Sensors, thrusters and brackets are screwed to a satellite's sandwich panels, which are too soft to hold a thread. Each panel has two 0.5 mm aluminium skins, bonded to a 25 mm core of honeycomb or foam. This piece gives one M5 screw its hold. It goes into the core before the second skin is laid, and the skin has a 5.5 mm hole above it. The worst screw, at a solar wing's hold-down, pulls with 1 kN at launch. A satellite needs 144, which is also the year's number.

A pull of 1 kN has to spread from a small thread into weak core and thin skins. I make the insert a full-depth spool, 25 mm long and 18 mm across, so both skins bond to its ends. The core round it then sees 1,000 / (3.14 x 18 x 25) = 0.7 MPa on average. A pull test in both kinds of core must confirm that.

A groove 5 mm wide and 1.5 mm deep runs round the middle. Adhesive fills it and keys the insert, so the hold does not rest on the bond to a smooth cylinder alone.

The M5 thread runs right through, so the piece has no wrong way up and takes screws of different lengths. It is turned from 6061-T6 bar. At 144 pieces, a plain round shape with one groove keeps each short on the lathe. Aluminium also matches the skins in thermal growth.

CAD program (OpenSCAD, mm):

```openscad
// Potted insert M5. A spool with a groove that keys it into the potting.

$fn = 96;

CORE = 25;
INSERT_D = 18;

diameter = INSERT_D;
hole = 5;

r = diameter / 2;
waist = diameter / 2 - 1.5;

// A round piece about z, from its half section (radius, z).
rotate_extrude()
    polygon([
        [hole / 2, 0],
        [r, 0],
        [r, 10],
        [waist, 10],
        [waist, CORE - 10],
        [r, CORE - 10],
        [r, CORE],
        [hole / 2, CORE]
    ]);
```
